Two places in a robot's wrist drive need a 10:1 reduction from a 12-tooth, module 1 pinion (profile shift +0.3) on a 66 mm centre distance, and one wheel should serve both, 2,000 a year. Each sits on a ground 15 mm shaft with a 5×5×12 key sunk 3 mm, in a gap of 24 mm: in one place between a shaft shoulder and a 15×32 ball bearing, in the other between two circlips. Measured from the bearing's face, or from the matching circlip, the pinion's teeth lie at 3 to 15 mm; the wheel runs in oil and passes up to 73 N m.

Ten times 12 teeth gives 120. A profile shift of −0.3 offsets the pinion's +0.3 and keeps the centre distance at 66 mm. The tips are then 121.4 mm across.

- Peak tooth force is 73 / 0.060 = 1.2 kN. The rim is 10 mm wide and lies 4 to 14 mm from the bearing end, inside the pinion's width in both places.
- The hub fills the 24 mm gap, so the wheel needs no spacers.
- At the bearing end the hub is only 23 mm across, which keeps it off the bearing's outer ring. Over the other 10 mm it is 28 mm, for more wall over the keyway.
- The bore is ground to 14.98 mm for a light press. Press and key share the torque, and the reversing drive cannot rock the wheel on its key.
- The teeth are hobbed in 16MnCr5 and case-hardened to match the pinion.

CAD program (build123d, mm):

```python
"""First stage gear. z = 0 is the free end of the 28 mm hub; the end at the bearing, or at the matching circlip, is z = 24."""

import math
from collections import namedtuple
from build123d import *

Holes = namedtuple("Holes", "way level spots d depth kind through", defaults=("drill", False))
Bore = namedtuple("Bore", "way level spots d depth cored over fit", defaults=(0, 0, False))
Facing = namedtuple("Facing", "way level spots size over")
Groove = namedtuple("Groove", "way level spots size width depth")
Round = namedtuple("Round", "outer inner teeth fillets", defaults=((), None, ()))
Teeth = namedtuple("Teeth", "step module count shift thin", defaults=(0, 0.02))
Key = namedtuple("Key", "width height length sunk")


def polar(radius, angle, centre=(0, 0)):
    return (centre[0] + radius * math.cos(math.radians(angle)), centre[1] + radius * math.sin(math.radians(angle)))


def box(a0, a1, b0, b1, radius):
    """Corners of a rounded rectangle."""
    return [(a0, b0, radius), (a1, b0, radius), (a1, b1, radius), (a0, b1, radius)]


def inset(corners, by):
    """The same anticlockwise corners, moved inward."""
    moved = []
    for before, here, after in zip(corners[-1:] + corners[:-1], corners, corners[1:] + corners[:1]):
        a, b = (Vector(p[1] - q[1], q[0] - p[0]).normalized() for p, q in ((before, here), (here, after)))
        shift = (a + b) * (by / (1 + a.dot(b)))
        moved.append((here[0] + shift.X, here[1] + shift.Y, here[2] and max(here[2] - by, 4)))
    return moved


def spur_teeth(step, module, count, shift=0):
    """Each gear of a pair gives half of its backlash."""
    return Teeth(step, module, count, shift, BACKLASH * module / 2)


def length_of(steps):
    return round(sum(step[1] for step in steps), 3)


CENTRE = (0, 0)
LEAD_IN = 0.5
SNUG = 0.02
BACKLASH = 0.06
PITCH = {3: 0.5, 4: 0.7, 6: 1, 6.35: 0.907, 8: 1.25, 9.525: 1.058, 10: 1.5, 12: 1.75, 14: 1.5, 16: 2, 20: 1.5, 23: 1, 30: 1.5}
SMALL_KEY = Key(5, 5, 12, 3)
FIRST_WHEEL = Round([(28, 10), (121.4, 10), (23, 4)], [(15 - SNUG, 24)], spur_teeth(1, 1, 120, -0.3))


def seat(way, level, spot=CENTRE, turn=0):
    """The place on a face: z points out along way, and x is turned from the first of the other two axes toward the second."""
    along = "XYZ".index(way[1])
    first, second = (Vector(*(float(k == n) for k in range(3))) for n in range(3) if n != along)
    normal = Vector(*(float(k == along) for k in range(3)))
    x, y = polar(1, turn)
    return Plane(normal * level + first * spot[0] + second * spot[1], first * x + second * y, normal * sign(way)).location


def sign(way):
    return 1 if way[0] == "+" else -1


def seats(feature, lift=0):
    """The places of what sits in a feature's holes, lift above their face."""
    return [seat(feature.way, feature.level + sign(feature.way) * lift, spot, getattr(feature, "turn", 0)) for spot in feature.spots]


def rounded(corners):
    """For each corner (x, y, radius): the start, middle and end of its arc."""
    arcs = []
    for before, here, after in zip(corners[-1:] + corners[:-1], corners, corners[1:] + corners[:1]):
        tip = Vector(*here[:2])
        a, b = ((Vector(*other[:2]) - tip).normalized() for other in (before, after))
        half = math.acos(a.dot(b)) / 2 if here[2] else 1
        leg = here[2] / math.tan(half)
        arcs.append((tip + a * leg, tip + (a + b).normalized() * (here[2] / math.sin(half) - here[2]) if here[2] else tip, tip + b * leg))
    return arcs


def outline(corners):
    """The face inside rounded corners; a number gives a disc of that diameter."""
    if not isinstance(corners, list):
        return Face(Wire.make_circle(corners / 2))
    arcs, edges = rounded(corners), []
    for corner, arc, following in zip(corners, arcs, arcs[1:] + arcs[:1]):
        if corner[2]:
            edges.append(Edge.make_three_point_arc(*arc))
        edges.append(Edge.make_line(arc[2], following[0]))
    return Face(Wire(edges))


def revolved(corners):
    """Corners (radius, z, rounding) turned about z."""
    return Solid.revolve(Plane.XZ * outline(corners), 360, Axis.Z)


def prism(corners, low, high):
    return Solid.extrude(Pos(0, 0, low) * outline(corners), (0, 0, high - low))


def drilled_depth(holes):
    """How deep the drill's full diameter goes."""
    extra = {"tap": 3 * PITCH.get(holes.d, 0), "port": 4, "ream": 1}.get(holes.kind, 0)
    return holes.depth + (1 if holes.through else extra)


def cutter(cut):
    """What one machined feature takes away, below and above its face at z = 0."""
    if isinstance(cut, Holes):
        r, deep = cut.d / 2, drilled_depth(cut)
        if cut.kind in ("tap", "port") and not cut.through:
            core = r - PITCH[cut.d] / 2
            return revolved([(0, -deep, 0), (core, -deep, 0), (core, -cut.depth, 0), (r, -cut.depth, 0), (r, 0, 0), (0, 0, 0)])
        if cut.kind == "seat":
            return revolved([(0, -deep - 0.6 * r, 0), (r, -deep, 0), (r, 0, 0), (0, 0, 0)])
        return prism(cut.d, -deep if cut.through else -cut.depth, 0)
    if isinstance(cut, Bore):
        r = cut.d / 2
        if cut.fit:
            return revolved([(0, -cut.depth, 0), (r, -cut.depth, 0), (r, -LEAD_IN, 0), (r + LEAD_IN, 0, 0), (0, 0, 0)])
        return prism(cut.d, -cut.depth, cut.over + 0.5)
    w, h = cut.size[0] / 2, cut.size[1] / 2
    if isinstance(cut, Facing):
        return prism(box(-w, w, -h, h, 0), 0, cut.over + 0.5)
    path = box(-w, w, -h, h, cut.size[2])
    if isinstance(cut, Groove) and w == h == cut.size[2]:
        return prism(2 * w + cut.width, -cut.depth, 0) - prism(2 * w - cut.width, -cut.depth, 0)
    if isinstance(cut, Groove):
        return prism(inset(path, -cut.width / 2), -cut.depth, 0) - prism(inset(path, cut.width / 2), -cut.depth, 0)
    return prism(path, -cut.depth, cut.over + 0.5)


def machine(*cuts):
    """Takes the features out of the part that is being built."""
    for holes in (False, True):
        tools = [place * tool for cut in cuts if isinstance(cut, Holes) == holes for tool in [cutter(cut)] for place in seats(cut)]
        if tools:
            add(tools, mode=Mode.SUBTRACT)


def contour(steps, inside=False, sharp=None):
    """(diameter, z) along a round piece's steps, with a lead-in on each standing edge but those of step sharp."""
    points, z, way = [], 0, -1 if inside else 1
    for k, (d, length, *taper) in enumerate(steps):
        end = taper[0] if taper else d
        before = steps[k - 1][-1 if len(steps[k - 1]) > 2 else 0] if k else None
        after = steps[k + 1][0] if k + 1 < len(steps) else None
        first, last = (sharp not in (k, n) and not taper and d > 5 and length > 2 * LEAD_IN and (other is None or way * (d - other) > 3 * LEAD_IN)
                       for n, other in ((k - 1, before), (k + 1, after)))
        points += [(d - 2 * way * LEAD_IN, z), (d, z + LEAD_IN)] if first else [(d, z)]
        z = round(z + length, 3)
        points += [(end, z - LEAD_IN), (end - 2 * way * LEAD_IN, z)] if last else [(end, z)]
    return [p for p, q in zip(points, points[1:] + [None]) if p != q]


def contours(piece):
    """A round piece's outer and inner contour, both from z = 0 up."""
    outer, inner = contour(piece.outer, sharp=piece.teeth and piece.teeth.step), contour(piece.inner, inside=True)
    if inner and inner[-1][1] < outer[-1][1] - LEAD_IN:
        inner[-2:] = [(piece.inner[-1][0], inner[-1][1]), (0, inner[-1][1])]
    return outer, inner


def shoulder_fillets(piece):
    """The fillets' radii by the z of their shoulders."""
    return {length_of(piece.outer[:step]): radius for step, radius in piece.fillets}


def turned(piece):
    outer, inner = contours(piece)
    axis = [] if inner and inner[-1][0] else [(0, outer[-1][1])]
    radii = {min(p for p in outer if p[1] == z): radius for z, radius in shoulder_fillets(piece).items()}
    return revolved([(d / 2, z, radii.get((d, z), 0)) for d, z in outer + axis + (inner[::-1] or [(0, 0)])])


def half_tooth(module, count, shift, thin, radius):
    """Half the angle that an involute tooth spans at a radius, in radians."""
    pitch, pressure = module * count / 2, math.radians(20)
    here = math.acos(min(1, pitch * math.cos(pressure) / radius))
    thickness = module * (math.pi / 2 + 2 * shift * math.tan(pressure)) - thin
    return thickness / (2 * pitch) + math.tan(pressure) - pressure - math.tan(here) + here


def curve(points):
    return Edge.make_spline([Vector(*point) for point in points])


def toothed_span(piece):
    start = length_of(piece.outer[:piece.teeth.step])
    return start, start + piece.outer[piece.teeth.step][1]


def toothed_rim(piece):
    """The involute teeth on a thin rim; a tooth stands on +x."""
    step, module, count, shift, thin = piece.teeth
    root, tip = module * (count / 2 + shift - 1.25), piece.outer[step][0] / 2
    foot = max(root, module * count / 2 * math.cos(math.radians(20)))
    radii, edges = [foot + (tip - foot) * (k / 5) ** 1.5 for k in range(6)], []
    halves = [math.degrees(half_tooth(module, count, shift, thin, r)) for r in radii]
    for k in range(count):
        middle, following = 360 * k / count, 360 * (k + 1) / count
        climb, fall = ([polar(r, middle + side * half) for r, half in zip(radii, halves)] for side in (-1, 1))
        floor = [fall[0], polar(foot, following - halves[0])]
        if foot > root:
            floor[1:1] = [polar(root, middle + halves[0]), polar(root, following - halves[0])]
        edges += [curve(climb), Edge.make_line(climb[-1], fall[-1]), curve(fall[::-1])]
        edges += [Edge.make_line(a, b) for a, b in zip(floor, floor[1:])]
    low, high = toothed_span(piece)
    return Solid.extrude(Pos(0, 0, low) * Face(Wire(edges), [Wire.make_circle(root - module)]), (0, 0, high - low))


def keyway_top(bore, key):
    return round(bore) / 2 + key.height - key.sunk + 0.3


def keyway(bore, key, low, high):
    return prism(box(0, keyway_top(bore, key), -key.width / 2, key.width / 2, 0), low, high)


piece = FIRST_WHEEL
key = SMALL_KEY
cuts = ()

step, module, count, shift, _ = piece.teeth
under_teeth = [(module * (count + 2 * shift - 3), size[1]) if k == step else size for k, size in enumerate(piece.outer)]
with BuildPart() as wheel:
    add(turned(piece._replace(outer=under_teeth)))
    machine(*cuts)
    if key:
        add(keyway(piece.inner[-1][0], key, 0, length_of(piece.outer)), mode=Mode.SUBTRACT)
    add(toothed_rim(piece))

result = wheel.part
```
